- Closes the front and top of a home battery cabinet, 450 wide, 235 deep and 895 mm high. This is the face that the customer sees.
- Datum: x and y from the middle of the plan (y to the rear), z from the ground.
- Side sheets: outer faces at x ±225. They end at y -116, the left one at z 893.5 with top corners of R23.5 in front and R8.5 at the rear. The cabinet's lower edges are R25.
- Connector panel: cuts off the upper right corner at 45°, with its outer face on x + z = 1000.
- Rear frame: outer face at y 114.5, top edge at z 880. The lid on it ends at z 856 and comes off to the rear.
- Charge display: upright ring 102 x 19 with round ends, centred at x -152.5, z 791.5, under a 111 x 25 bezel.
- Two rails bear flat on the inside, at z 90 to 105 and 759 to 794.5.
- Garage, IP65, up to 50 mbar inside. Someone may pull the top edge with 250 N.
- 10,000 a year.

Front, top and rear lip are one sheet of 1.5 mm DC01, so no weld crosses the edge that the customer sees and that people grab. The blank is about 450 x 1,070 mm with a simple outline, so it is laser cut and needs no die of its own.

The top front edge is rolled to R25 and the rear one bent to R10, which lays the sheet over the left side's rounded corners. Both bends are cut along the 45° plane, so the flat connector panel meets an edge that lies in one plane.

The rear lip ends at z 860. It overlaps the rear frame by 20 mm, enough for a tight weld, and stays 4 mm above the lid, which can then come straight off.

The display's slot is 102.5 x 19.5 mm, 0.25 mm clear of the ring all round. The bezel hides its cut edge by at least 2.7 mm. The rest of the front stays flat for the two rails.

CAD program (CadQuery, mm):

```python
"""Front panel. Front, top and rear lip in one sheet."""

import math
import cadquery as cq

WIDTH, DEPTH, HEIGHT = 450, 235, 895
SHEET = 1.5
X_SIDE = WIDTH / 2
Y_FRONT = -DEPTH / 2
Y_BACK = DEPTH / 2 - SHEET
Y_INSIDE = Y_FRONT + SHEET
Z_FLOOR = 75
R_EDGE, R_REAR = 25, 10  # the welded corners are drawn square, without their ground beads
Z_LIP = 860
WEDGE = 120
Z_WEDGE = HEIGHT - WEDGE
DIAGONAL = X_SIDE + Z_WEDGE  # x + z on the slope
CHARGE_X = -152.5
CHARGE_Z = 790
RING_W = 19
RING_L = 102
RING_Y = 1.5
RING_PLAY = 0.5


def mitred_bend(radius, y, way):
    """A quarter bend of the top, whose edge follows the slope and stays square to the sheet."""
    z = HEIGHT - radius
    inner = radius - SHEET
    s = math.sqrt(0.5)
    bend = (
        cq.Workplane("YZ")
        .moveTo(y + way * radius, z)
        .threePointArc((y + way * radius * s, z + radius * s), (y, z + radius))
        .lineTo(y, z + inner)
        .threePointArc((y + way * inner * s, z + inner * s), (y + way * inner, z))
        .close()
        .extrude(X_SIDE, both=True)
    )
    sections = []
    for angle in map(math.radians, range(-10, 101, 10)):
        x = DIAGONAL - z - radius * math.sin(angle)
        corners = [(x, radius - 3), (WIDTH, radius - 3), (WIDTH, radius + 1), (x, radius + 1)]
        points = [cq.Vector(u, y + way * r * math.cos(angle), z + r * math.sin(angle)) for u, r in corners]
        sections.append(cq.Wire.makePolygon(points, close=True))
    return bend.cut(cq.Workplane(obj=cq.Solid.makeLoft(sections)))


z_front, z_rear = HEIGHT - R_EDGE, HEIGHT - R_REAR

front = (
    cq.Workplane("XZ", origin=(0, Y_INSIDE, 0))
    .polyline([(-X_SIDE, Z_FLOOR), (X_SIDE, Z_FLOOR), (X_SIDE, Z_WEDGE), (DIAGONAL - z_front, z_front), (-X_SIDE, z_front)])
    .close()
    .extrude(SHEET)
    .edges("|Y")
    .edges("<Z")
    .fillet(R_EDGE)
)
slot = (
    cq.Workplane("XZ", origin=(0, Y_INSIDE, 0))
    .center(CHARGE_X, CHARGE_Z + RING_Y)
    .slot2D(RING_L + RING_PLAY, RING_W + RING_PLAY, 90)
    .extrude(SHEET, both=True)
)
front = front.cut(slot)

top = cq.Workplane("XY", origin=(-X_SIDE, Y_FRONT + R_EDGE, HEIGHT - SHEET)).box(
    WIDTH - WEDGE, Y_BACK - R_REAR - (Y_FRONT + R_EDGE), SHEET, centered=False
)

lip = (
    cq.Workplane("XZ", origin=(0, Y_BACK, 0))
    .polyline([(-X_SIDE, Z_LIP), (DIAGONAL - Z_LIP, Z_LIP), (DIAGONAL - z_rear, z_rear), (-X_SIDE, z_rear)])
    .close()
    .extrude(SHEET)
)

result = (
    front
    .union(mitred_bend(R_EDGE, Y_FRONT + R_EDGE, -1))
    .union(top)
    .union(mitred_bend(R_REAR, Y_BACK - R_REAR, 1))
    .union(lip)
)
```
